Design the link between a robot's shoulder and elbow, 1,500 a year, as light as stiffness allows.

Datum: the shoulder axis is y at x = 0; the elbow axis is parallel at x = 680.

- Shoulder reducer: seats on y = −67, body 186 across reaching 28 further toward −y, sixteen M10 on 204, flange 221.
- Elbow reducer: seats on y = −92, body 130 reaching 24 further, twelve M8 on 145, flange 159.
- Both are oil-filled from your side and need two M14×1.5 plugs each. Screws enter from −y.
- Zeroing pins, 8 mm: x = 156 on y = −70; x = 546 on y = −92.
- A 28 mm cable bundle passes along the link, clamped near both ends by M4 screws 44 apart. Add an M6 earth point.
- Stop buffers strike the flanks near y = −124: 16.7 kN at x = 150, 82 off the middle; 8.9 kN at x = 555, 66 off. These are the drives' peak torques alone. Struck at speed, the shoulder's buffer, 75 across, presses with up to 62 kN.

Peak moment from the drive: 2,500 N m at the shoulder. Coolant mist.

Stiffness at low weight calls for a closed hollow section, and 1,500 a year suits a sand casting. I choose A356 with 13 mm walls round a core.

At mid-length the section is about 148 × 102 mm. As a plain box its modulus is about 217 cm³, so 2,500 N m gives 12 MPa. Rounded corners raise this, but it stays under 20 MPa. Along the link, stiffness and casting set the wall, not strength.

The shoulder's buffer is the exception. Its 62 kN at 150 mm make 9,300 N m, or 43 MPa in the same box, which A356-T6 bears. But the flank under it spans 72 mm of hollow. A strip 75 mm wide, clamped at both edges, sees 62,000 × 72 / 12 = 372,000 N mm, or 176 MPa at 13 mm, and sand-cast A356-T6 yields from about 165 MPa. At that wall the flank could dent in a crash at full speed. So both flanks are at least 16 mm thick from the hollow's shoulder end to x = 210, which gives 116 MPa, and taper to 13 mm by mid-length. The elbow's buffer has no force at speed yet; its flank needs the same sum.

Two windows of 96 × 52 mm in the outer face, at x = 195 and 510, support the core. Afterwards they let the cable bundle in and out, with a clamp pad beyond each.

Both reducer seats face the same way, so one set-up bores them and keeps the axes parallel. Floors of 14 and 13 mm close the oil rooms, and the plugs seal on spot faces.

The case screws grip 43 mm at the shoulder and 33.5 mm at the elbow. Long screws keep their preload better. The flanks narrow from the shoulder to meet the buffers at the given widths.

The model, in CadQuery:

```python
"""Link arm."""

import math
import cadquery as cq

LINK_LENGTH = 680  # from A2, the shoulder axis, to A3, the elbow axis
PITCH = {4: 0.7, 6: 1}
TAP_DRILL = {4: 3.3, 6: 5}
CLEAR = {8: 9, 10: 11}
LEAD_IN = 0.5  # chamfer at the mouth of a seat and on the end of a spigot
ROOMY = 0.07  # on seats over 100 across, which are milled round
DRAFT = math.tan(math.radians(2))
POINT = 1 / math.tan(math.radians(59))  # of a drill, per radius

WASHERS = {8: 16, 10: 20}  # ISO 7089, 300 HV
LARGE_REDUCER = dict(body=186, flange=221, length=80, seat=52, pcd=204, count=16, screw=10)
SMALL_REDUCER = dict(body=130, flange=159, length=66, seat=42, pcd=145, count=12, screw=8)
LARGE_GAP, SMALL_GAP = 70, 108  # from the motor's flange to the carrier
A2_MOTOR_SEAT = 55
A2_CARRIER = A2_MOTOR_SEAT - LARGE_GAP
LINK_MID, LINK_WALL = -128, 13  # its parting, along y
LINK_ROWS = [  # x, half width, inner and outer face
    (-122, 122, 79, 150), (10, 121, 79, 156), (70, 101, 79, 164), (130, 83, 80, 176), (210, 79, 83, 186), (320, 74, 88, 190), (430, 69, 94, 186), (530, 64, 98, 176),
    (610, 73, 99, 163), (672, 88, 99, 155), (768, 88, 99, 150)]
LINK_ROOM = (128, 596)
LINK_FLANKS = (77.5, 75.5, 73.5)  # half widths of the hollow's first three rows, before LINK_WALL is taken off: they leave at least 16 under the shoulder's buffer, and taper to LINK_WALL by mid-length
LINK_WINDOWS, LINK_WINDOW = (195, 510), (96, 52)  # for the harness, in the outer face
A3_MOTOR_SEAT = 58
A3_CARRIER = A3_MOTOR_SEAT - SMALL_GAP
LINK_ENDS = [  # x, y, reducer, grip, room, floor
    (0, A2_CARRIER - LARGE_REDUCER["seat"], LARGE_REDUCER, 43, 49, 63),
    (LINK_LENGTH, A3_CARRIER - SMALL_REDUCER["seat"], SMALL_REDUCER, 33.5, 30, 43)]
LINK_RIM = 2  # of a seat, round its reducer's flange
OIL_PLUGS, PLUG_SPOT_D, PLUG_SPOT_DEEP = [(-32, 0), (32, 0)], 21, 2  # their copper rings seal on spot faces
LINK_NOTCHES = [(156, -70), (LINK_LENGTH - 134, -92)]
LINK_CLAMPS = [(128, -181), (580, -174)]  # hold the harness on both sides of the windows
CLAMP_SPAN = 44


def turned(origin, profile):
    """Revolves corners (radius, height) about a line along Y through the origin."""
    return cq.Workplane("XY", origin=origin).polyline(profile).close().revolve(360, (0, 0, 0), (0, 1, 0))


def boss(x, y, d, rise):
    """A cast boss, d across at y, that widens with draft over its rise along Y."""
    return turned((x, y, 0), [(0, 0), (d / 2, 0), (d / 2 + DRAFT * abs(rise), rise), (0, rise)])


def tapped(origin, d, depth):
    """A tapped hole that runs along +Y from the origin."""
    r, core, deep = d / 2, TAP_DRILL[d] / 2, depth + 2 * PITCH[d]
    return turned(origin, [(0, 0), (r, 0), (r, depth), (core, depth), (core, deep), (0, deep + core * POINT)])


def section(x, w, inner, outer, slope):
    """The outline across X at x: w to each side at the parting, from the inner to the outer face. Both halves lean in from the parting by slope, the draft."""
    edges = []
    for face, power in ((outer, 3.2), (inner, 7)):
        high = -face - LINK_MID
        lean = min(slope * abs(high), 0.6 * w)
        turns = [k * math.pi / 400 for k in range(401)]
        rise = [abs(math.sin(t)) ** (2 / power) if 0 < k < 400 else 0 for k, t in enumerate(turns)]
        fine = [cq.Vector(x, LINK_MID + high * r, (w - lean * r) * math.copysign(abs(math.cos(t)) ** (2 / power), math.cos(t))) for t, r in zip(turns, rise)]
        run = [0]
        for a, b in zip(fine, fine[1:]):
            run.append(run[-1] + (b - a).Length)
        points, i = [fine[0]], 0
        for k in range(1, 12):
            s = run[-1] * k / 12
            while run[i + 1] <= s:
                i += 1
            points.append(fine[i] + (fine[i + 1] - fine[i]) * ((s - run[i]) / (run[i + 1] - run[i])))
        points.append(fine[-1])
        ways = [cq.Vector(0, way * high, -lean).normalized() * (run[-1] / 12) for way in (1, -1)]
        edges.append(cq.Edge.makeSpline(points, tangents=ways, parameters=list(range(13)), scale=False))
    return cq.Wire.assembleEdges(edges)


def rounded(row, depth, how):
    """Rows that close the end row over depth: a barrel about "z" (which narrows at its tip, for draft), or "flat" with an edge of that radius."""
    x, w, inner, outer = row
    mid, out = -LINK_MID, []
    for f in (0.12, 0.2, 0.3, 0.4, 0.5, 0.6, 0.7, 0.8, 0.87, 0.93, 0.97, 0.99, 1):
        fw, fh = {"z": (f, 1 - (1 - f) ** 4 * 1.3), "flat": (1, 1)}[how]
        edge = abs(depth) * (1 - f) * (how == "flat")
        out.append((x + depth * (1 - math.sqrt(1 - f * f)), w * fw - edge, mid + (inner - mid) * fh + edge, mid + (outer - mid) * fh - edge))
    return out


def even(rows):
    """Rows at even steps, on curves that pass through the given ones and never overshoot them: a loft through uneven sections bulges."""
    steps = [math.hypot(b[0] - a[0], max(abs(v - u) for u, v in zip(a[1:], b[1:]))) for a, b in zip(rows, rows[1:])]
    rates = [[(v - u) / h for u, v in zip(a, b)] for a, b, h in zip(rows, rows[1:], steps)]
    slopes = [rates[0], *([2 * p * q / (p + q) if p * q > 0 else 0 for p, q in zip(a, b)] for a, b in zip(rates, rates[1:])), rates[-1]]
    out, count = [], min(max(round(sum(steps) / 15), 20), 40)
    for i in range(count):
        s, k = i * sum(steps) / (count - 1), 0
        while k < len(steps) - 1 and s > steps[k]:
            s, k = s - steps[k], k + 1
        t, h = s / steps[k], steps[k]
        out.append(tuple(
            (1 + 2 * t) * (1 - t) ** 2 * a + t * (1 - t) ** 2 * h * p + t * t * (3 - 2 * t) * b + t * t * (t - 1) * h * q
            for a, b, p, q in zip(rows[k], rows[k + 1], slopes[k], slopes[k + 1])))
    return out


def inset(rows, wall):
    """The rows of the room inside, a wall's thickness in from the given ones."""
    out = []
    for k, row in enumerate(rows):
        a, b = rows[max(k - 1, 0)], rows[min(k + 1, len(rows) - 1)]
        sides = [row[i] + way * wall * math.hypot(1, (b[i] - a[i]) / (b[0] - a[0])) for i, way in ((1, -1), (2, 1), (3, -1))]
        out.append((row[0], *sides))
    return out


def body(rows, start, end, wall=0, draft=1.5):
    """A smooth solid along X through rows (x, half width, inner, outer).
    start, end: (depth, "z" or "flat") closes that end inside the first or last x, round or with an edge radius, and the next row lies further in than depth.
    With wall: the room inside."""
    if wall:
        rows = inset(rows, wall)
    first, last = (rows[0][0] + wall, *rows[0][1:]), (rows[-1][0] - wall, *rows[-1][1:])
    rows = even([
        *rounded(first, start[0] - wall, start[1]),
        *rows[1:-1],
        *reversed(rounded(last, wall - end[0], end[1]))])
    near = [(rows[max(k - 1, 0)], rows[min(k + 1, len(rows) - 1)]) for k in range(len(rows))]
    steep = [min(math.hypot(1, abs(b[1] - a[1]) / (b[0] - a[0])), 4) for a, b in near]
    sections = [section(*r, math.tan(math.radians(draft)) * s) for r, s in zip(rows, steep)]
    return cq.Workplane(obj=cq.Solid.makeLoft(sections))


def link_skin():
    link = body(LINK_ROWS, start=(122, "z"), end=(88, "z"))
    for x, y, c, grip, room, floor in LINK_ENDS:
        link = (
            link.union(boss(x, y, c["flange"] + 2 * LINK_RIM, -(y - LINK_MID - 1)))
            .cut(boss(x, y - room, c["body"] - 10, room + 10))
            .cut(boss(x, y - floor, c["body"] - 26, -60))
        )
    for (x, y), wide in zip(LINK_CLAMPS, (47, 30)):
        grow = DRAFT * 24
        face = cq.Sketch().rect(29, 30 + wide).vertices().fillet(4)
        foot = cq.Sketch().rect(29 + 2 * grow, 30 + wide + 2 * grow).vertices().fillet(4 + grow)
        link = link.union(
            cq.Workplane("XZ", origin=(x, y, (wide - 30) / 2))
            .placeSketch(foot.moved(cq.Location(cq.Vector(0, 0, -24))), face)
            .loft(ruled=True)
        )
    for x, y in LINK_NOTCHES:
        link = link.union(
            cq.Workplane("XZ", origin=(x - 8, y, 0))
            .slot2D(44, 24)
            .workplane(offset=16)
            .slot2D(44 + 14, 24 + 14)
            .loft(ruled=True)
        )
    return link


def link_room():
    inner = [row for row in LINK_ROWS if LINK_ROOM[0] + 40 < row[0] < LINK_ROOM[1] - 40]
    rows = [(LINK_ROOM[0] - LINK_WALL, *LINK_ROWS[3][1:]), *inner, (LINK_ROOM[1], 66, 99, 166)]
    rows[:3] = [(x, w, *rest) for w, (x, _, *rest) in zip(LINK_FLANKS, rows)]
    room = body(rows, start=(32, "flat"), end=(24, "flat"), wall=LINK_WALL)
    length, width = LINK_WINDOW
    for x in LINK_WINDOWS:
        room = room.union(
            cq.Workplane("XZ", origin=(x, -145, 0))
            .slot2D(length + 3, width + 3)
            .workplane(offset=80)
            .slot2D(length - 3, width - 3)
            .loft(ruled=True)
        )
    return room


link = link_skin().cut(link_room())

# harness clamps and earth
for x, y in LINK_CLAMPS:
    for z in (-CLAMP_SPAN / 2, CLAMP_SPAN / 2):
        link = link.cut(tapped((x, y, z), 4, 10))
link = link.cut(tapped((*LINK_CLAMPS[0], 38), 6, 12))

for x, y, c, grip, room, floor in LINK_ENDS:
    # reducer seat
    r, depth = (c["body"] + ROOMY) / 2, c["length"] - c["seat"] + 2
    link = link.cut(turned((x, y, 0), [(0, 0), (r + LEAD_IN, 0), (r, -LEAD_IN), (r, -depth), (0, -depth)]))

    # case screws and their heads
    screws = cq.Workplane("XZ", origin=(x, y, 0)).polarArray(c["pcd"] / 2, 0, 360, c["count"])
    link = link.cut(screws.circle(CLEAR[c["screw"]] / 2).extrude(grip + 1))
    heads = cq.Workplane("XZ", origin=(x, y - grip, 0)).polarArray(c["pcd"] / 2, 0, 360, c["count"])
    link = link.cut(heads.circle((WASHERS[c["screw"]] + 1) / 2).extrude(180 + y - grip))

    # oil plugs and their seats
    seats = cq.Workplane("XZ", origin=(x, y - floor, 0)).pushPoints(OIL_PLUGS)
    link = link.cut(seats.circle(PLUG_SPOT_D / 2).extrude(-PLUG_SPOT_DEEP))
    plugs = cq.Workplane("XZ", origin=(x, y - floor, 0)).pushPoints(OIL_PLUGS)
    link = link.cut(plugs.circle(14 / 2).extrude(-(floor - room + 4)))

# notch pins, reamed
for x, y in LINK_NOTCHES:
    link = link.cut(turned((x, y, 0), [(0, 0), (4, 0), (4, -28), (3.9, -28), (3.9, -29), (0, -29 - 3.9 * POINT)]))

result = link
```
